The hub of a six-rotor drone is a sandwich 44 mm deep. This part closes its top, ties six arm roots together and carries the electronics. 120 a year.

Positions are in mm from the hub's centre, nose toward −y:
- Arm roots at 0, 60, 120, 180, 240 and 300°. Each has four M4 screws, ±19 across the arm, at radii 104.5 and 154.5 for the 0° and 180° arms, and 170.5 and 220.5 for the others.
- M3 posts at (±98, ±92), (0, −174) and (0, 200).
- Two upright webs 1.5 thick at x = ±91, each with eight tabs 12 long at 37 pitch, to be bonded.
- M3 tray dampers at (±32, ±72) and masts at (±36, 170).
- Radio, M3 from above, at (±40, −158) and (±40, −112). Receiver at (−20, 102) and (20, 122).
- A 120 mm square power board must lift out through the middle.
- Each side arm pushes or pulls in the plane with up to 0.9 kN.
- The shell leaves 163 each side at y = 0, and 133 at y = ±114.

The forces lie in the plane, so a flat sheet does the work and nothing needs bending. I laser-cut it from 2 mm 6061 and anodise it. The outline, 320 × 420 mm, reaches out to the arm roots and draws in where the shell does.

The middle opening is 126 mm long. It is 126 mm wide at its ends and 160 mm at the centre, so the board passes with 3 mm to spare on each side. Further windows lighten the plate between the screw rows, under the radio and over each arm root. Their corners have a 7 mm radius, which avoids sharp notches beside the loaded strips.

The web slots are 2 × 12.3 mm, which leaves room for adhesive round a 1.5 × 12 mm tab. Radio and receiver are screwed from above, where no spanner reaches the underside once the hub is closed. Their six holes are 4.2 mm, for self-clinching M3 nuts. All other holes are plain clearance.

CAD program (build123d, mm):

```python
"""Upper plate."""

import math
from build123d import *

ARMS = (0, 60, 120, 180, 240, 300)
SIDE_ARMS = (0, 3)
CLEAR = {2.2: 2.5, 2.5: 2.9, 2.9: 3.2, 3: 3.4, 4: 4.5}
CLINCH_HOLE = {3: 4.2, 4: 5.4}  # for self-clinching nuts
PLATE_T = 2
PLATE = [(92, -210), (135, -185), (105, -130), (110, -45), (128, -25), (160, -25)]
ROOT_S = {True: 100, False: 166}  # where a side root, and any other, begins
ROOT_FLANGE = 9
ROOT_SPAN = 50
ROOT_HOLES = [(ROOT_FLANGE / 2 + i * ROOT_SPAN, t) for i in (0, 1) for t in (-19, 19)]
WEB_X = 91
WEB_PITCH = 37
WEB_HOLES = 7
WEB_SLOT = (2, 12.3)
HUB_POSTS = [(k * 98, e * 92) for k in (-1, 1) for e in (-1, 1)] + [(0, -174), (0, 200)]
BOARD_W = 120
TRAY_HOLES = (64, 144)
RADIO_HOLES = (80, 46)
RADIO_Y = -135
RECEIVER_HOLES = (40, 20)
RECEIVER_Y = 112
MAST_Y = 170
MAST_X = 36
CUT = Mode.SUBTRACT


def both(v):
    return -v, v


def grid(w, h):
    return [(x, y) for x in both(w / 2) for y in both(h / 2)]


def turned(p, angle):
    c, s = math.cos(math.radians(angle)), math.sin(math.radians(angle))
    return p[0] * c - p[1] * s, p[0] * s + p[1] * c


def both_sides(half):
    """A whole outline from its right half."""
    return half + [(-x, y) for x, y in reversed(half)]


def all_round(quarter):
    """A whole plan from its front right quarter."""
    return both_sides(quarter + [(x, -y) for x, y in reversed(quarter)])


def outline(points, radius=0):
    """A face from corner points, with one radius or one for each corner."""
    with BuildSketch() as sketch:
        with BuildLine():
            if radius:
                FilletPolyline(points, radius=radius, close=True)
            else:
                Polyline(points, close=True)
        make_face()
    face = sketch.sketch.face()
    return face if face.normal_at().Z > 0 else -face


def root_s(arm):
    return ROOT_S[arm in SIDE_ARMS]


ROOT_SCREWS = {arm: [turned((root_s(arm) + s, t), ARMS[arm]) for s, t in ROOT_HOLES] for arm in range(6)}
WEB_TABS = [WEB_PITCH * (i - WEB_HOLES / 2) for i in range(WEB_HOLES + 1)]


def hub_plate(holes, windows):
    with BuildPart() as plate:
        with BuildSketch():
            add(outline(all_round(PLATE), 4))
            for points in windows:
                add(outline(points, 7), mode=CUT)
            for d, places in holes + [(CLEAR[4], sum(ROOT_SCREWS.values(), [])), (CLEAR[3], HUB_POSTS)]:
                with Locations(places):
                    Circle(d / 2, mode=CUT)
            with Locations([(x, y) for x in both(WEB_X) for y in WEB_TABS]):
                Rectangle(*WEB_SLOT, mode=CUT)
        extrude(amount=PLATE_T)
    return plate.part


def four_times(points):
    return [[(k * x, e * y) for x, y in points] for k in (-1, 1) for e in (-1, 1)]


def shifted(points, y):
    return [(a, b + y) for a, b in points]


RADIO_SCREWS = shifted(grid(*RADIO_HOLES), RADIO_Y)
RECEIVER_SCREWS = shifted(grid(*RECEIVER_HOLES), RECEIVER_Y)[::3]
MASTS = [(x, MAST_Y) for x in both(MAST_X)]

hatch = BOARD_W / 2 + 3
windows = [both_sides([(hatch, -hatch), (80, 0), (hatch, hatch)]), [(-52, 132), (52, 132), (46, 158), (-46, 158)], [(-44, -101), (44, -101), (44, -82), (-44, -82)]]
windows += four_times([(54, 80), (84, 80), (84, 118), (54, 118)]) + four_times([(8, 178), (63, 178), (74, 195), (8, 195)])
windows += [[(-32, -164), (32, -164), (32, -110), (-32, -110)]]
windows += [[turned((root_s(k) + (ROOT_SPAN + ROOT_FLANGE) / 2 + s, t), angle) for s, t in all_round([(16, -12)])] for k, angle in enumerate(ARMS)]

result = hub_plate([(CLEAR[3], grid(*TRAY_HOLES) + MASTS), (CLINCH_HOLE[3], RADIO_SCREWS + RECEIVER_SCREWS)], windows)
```
